Design the ring that a robot's tool changer locks onto. The master's balls press outward under a 45° slope, which must start 4.5 mm below the top face at 76 mm diameter and open to 86 mm; the balls need that room down to the ring's underside. The pull is 12,000 N, with 790 N m static about any axis and three times that in emergency stops, over half a million changes in oil mist.

The ring lies in a recess of an aluminium plate, 117 mm across and 15 deep, flush on top. M8 screws reach up through the recess floor on a 102 mm circle at 50° and every 60° after, to 0.7 mm below the top. A 10 m6 dowel stands at 20° on the same circle, up to 1 mm below the top. Two tapered 8 mm pins from the master enter on that circle too, at 90° and 268°. We build 1,000 a year.

Balls touch the slope at points, again and again, on a bare surface. That asks for a steel that hardens through and resists rust: 440C at about 58 HRC.

The ring is turned, drilled and tapped while soft, vacuum hardened, then ground where it fits and locks. Threads can't sensibly be cut afterwards.

The outside is ground to 116.985 mm, 0.015 under the recess, and a 0.8 mm chamfer at the heel clears the recess's corner. The six M8 threads run through the full 15 mm and leave 3.5 mm of steel outside and 4 mm to the ball room.

The dowel's hole is 9.99 mm wide across the radius, tight on the dowel, so torque finds no play. Along the radius it is 10.2 mm, so the recess alone centres the ring at assembly. The bore opens with a 2 mm lead for the master's collar, and the pin holes have 0.6 mm countersinks.

CAD program (CadQuery, mm):

```python
"""Locking race."""

from math import cos, radians, sin
import cadquery as cq

EDGE = 0.3
RACE_D, RACE_T = 117, 15
RACE_PLAY, RACE_HEEL = 0.015, 0.8  # ground to suit its seat; the heel's chamfer clears the seat's corner
RACE_BORE, RACE_LEAD, RACE_LAND, BALL_ROOM_D = 76, 2, 4.5, 86
SLOPE_END = RACE_LAND + (BALL_ROOM_D - RACE_BORE) / 2  # 45 degree locking slope
RACE_PCD, RACE_SCREW_ANGLES, MOUTH = 102, range(50, 360, 60), 0.6
PIN_D, PIN_ANGLES = 8, (90, 268)  # 2 degrees off opposite: the master's pins enter one way only
DOWEL_ANGLE = 20
DOWEL_SLOT = (10.2, 9.99)  # in the race: free along the radius, tight against torque
RACE_TAP = (8, 1.25, 6.8, RACE_T, RACE_T)


def circle_points(d, angles):
    return [(d / 2 * cos(radians(a)), d / 2 * sin(radians(a))) for a in angles]


outer, inner, room = (RACE_D - RACE_PLAY) / 2, RACE_BORE / 2, BALL_ROOM_D / 2
race = (
    cq.Workplane("XZ")
    .polyline([
        (inner + RACE_LEAD, 0), (inner, -RACE_LEAD), (inner, -RACE_LAND), (room, -SLOPE_END),
        (room, -RACE_T), (outer - RACE_HEEL, -RACE_T), (outer, -RACE_T + RACE_HEEL),
        (outer, -EDGE), (outer - EDGE, 0),
    ])
    .close()
    .revolve(360, (0, 0, 0), (0, 1, 0))
    .copyWorkplane(cq.Workplane("XY"))
)
for d, angles in ((RACE_TAP[0], RACE_SCREW_ANGLES), (PIN_D, PIN_ANGLES)):
    race = (
        race.copyWorkplane(cq.Workplane("XY"))
        .pushPoints(circle_points(RACE_PCD, angles))
        .cskHole(d, d + 2 * MOUTH, 90)
    )
race = (
    race.copyWorkplane(cq.Workplane("XY"))
    .pushPoints(circle_points(RACE_PCD, [DOWEL_ANGLE]))
    .slot2D(*DOWEL_SLOT, DOWEL_ANGLE)
    .cutBlind(-RACE_T)
)

result = race
```
